The anchor magazine of a bolting head hangs on a small frame beside an aluminium beam. Two feet join frame and beam; this is the foot.

Datum is the middle of its bolt pattern on the beam's flank. There are four M12 threads at ±65 mm along the beam and ±22 mm across it. They sit in only 12 mm of aluminium, so count on 20 kN of preload each. On the other side a square tube of 60 × 60 × 5 mm ends, centred on the datum. Sliding shoes pass 68 mm above and below the datum.

The loaded magazine weighs about 310 kg and overhangs the front foot. That puts up to 4.6 kN on one foot, parallel to the flank but up to 85 mm inside it, and in any direction as the head turns. The magazine must come off for repair. Make 480 a year.

The load is parallel to the flank, so friction can carry it. Four bolts at 20 kN with a friction of 0.15 hold 12 kN, against 4.6 kN. The 85 mm offset adds 4.6 × 85 / 67 = 5.8 kN to a pair of bolts, well within their preload.

The foot is a flat plate of 170 × 90 mm. Lengthwise the bolts stand 35 mm outside the tube's faces, which leaves room for their heads and a spanner beside the weld. Across, the plate ends 23 mm short of the passing shoes.

It is 12 mm thick, so that it stays flat under the weld and spreads the clamping over the soft aluminium. The holes are 13.5 mm, and the corners are rounded to 10 mm.

Mild steel S235 does for this load. The plate is laser-cut and painted once it is welded to the tube. The face toward the beam and the seats of the bolt heads are masked: 20 kN stretches such short bolts by only about 0.02 mm, and paint that creeps would use that up and let the foot slip. Once the foot is bolted on, paint round its edge keeps water out of the joint.

The model, in build123d:

```python
"""Frame foot."""

import functools
import math
import re
from build123d import *

END_T = 12
CLEAR = {6: 6.6, 8: 9, 12: 13.5, 16: 17.5, 20: 22, 24: 26}
S235 = "mild steel S235"
ORANGE = "#e8782a paint"
BOTH, CUT = (-1, 1), Mode.SUBTRACT


def polar(r, angle):
    return r * math.cos(math.radians(angle)), r * math.sin(math.radians(angle))


def corners(dx, dy, at=(0, 0)):
    return [(at[0] + i * dx / 2, at[1] + k * dy / 2) for i in BOTH for k in BOTH]


def sized(points, d, at=(0, 0)):
    return [(at[0] + x, at[1] + y, d) for x, y in points]


FOOT_BOLTS = corners(130, 44)


def rect(x0, y0, x1, y1, r=0):
    return [(x0 + r, y0 + r, r), (x1 - r, y0 + r, r), (x1 - r, y1 - r, r), (x0 + r, y1 - r, r)]


def centred(w, h, r=0, at=(0, 0)):
    return rect(at[0] - w / 2, at[1] - h / 2, at[0] + w / 2, at[1] + h / 2, r)


def contour(points, anticlockwise=False):
    """The face inside a taut band round corners (x, y) and circles (x, y, r); a negative r is a hollow."""
    points = [(Vector(p[0], p[1]), p[2] if len(p) > 2 else 0) for p in points]
    if not anticlockwise and sum(a.cross(b).Z for (a, _), (b, _) in zip(points, points[1:] + points[:1])) < 0:
        points.reverse()
    spans = list(zip(points, points[1:] + points[:1]))
    normals = [math.degrees(math.atan2((b - a).Y, (b - a).X) - math.acos((ra - rb) / (b - a).length)) for (a, ra), (b, rb) in spans]
    edges = []
    for ((a, ra), (b, rb)), here, onward in zip(spans, normals, normals[1:] + normals[:1]):
        edges.append(Edge.make_line(a + Vector(polar(ra, here)), b + Vector(polar(rb, here))))
        if rb:
            turn = (onward - here) % math.copysign(360, rb)
            edges.append(Edge.make_three_point_arc(*(b + Vector(polar(rb, here + turn * f)) for f in (0, 0.5, 1))))
    return Face(Wire(edges))


def blank(outline, holes=(), windows=(), plane=Plane.XY):
    """The sketch of a plate: its outline or diameter, less round holes (x, y, d) and windows."""
    with BuildSketch(plane) as sketch:
        if isinstance(outline, list):
            add(contour(outline))
        else:
            Circle(outline / 2)
        openings = [Face(Wire.make_circle(d / 2, Plane((x, y, 0)))) for x, y, d in holes] + [contour(w) for w in windows]
        if openings:
            add(openings, mode=CUT)
    return sketch.sketch


PIECES = {}


def registered(entry, plugs=()):
    def register(function):
        make, stem = functools.cache(function), function.__name__.removeprefix("make_")
        make.title = re.sub(r"\bm(?=\d)", "M", stem.replace("_", " ").capitalize())
        make.sockets = plugs
        PIECES[make.title] = entry if "bought" in entry else {"folder": stem, **entry}
        return make
    return register


def made(material, finish, **more):
    return registered({"material": material, "finish": finish, **more})


@made(S235, ORANGE)
def make_frame_foot():
    """The origin is in the middle of the plate's thickness, 6 off the beam's flank; x runs along the beam and z across it."""
    with BuildPart() as p:
        extrude(blank(centred(170, 90, 10), sized(FOOT_BOLTS, CLEAR[12]), plane=Plane.XZ), END_T / 2, both=True)
    return p.part


result = make_frame_foot()
```
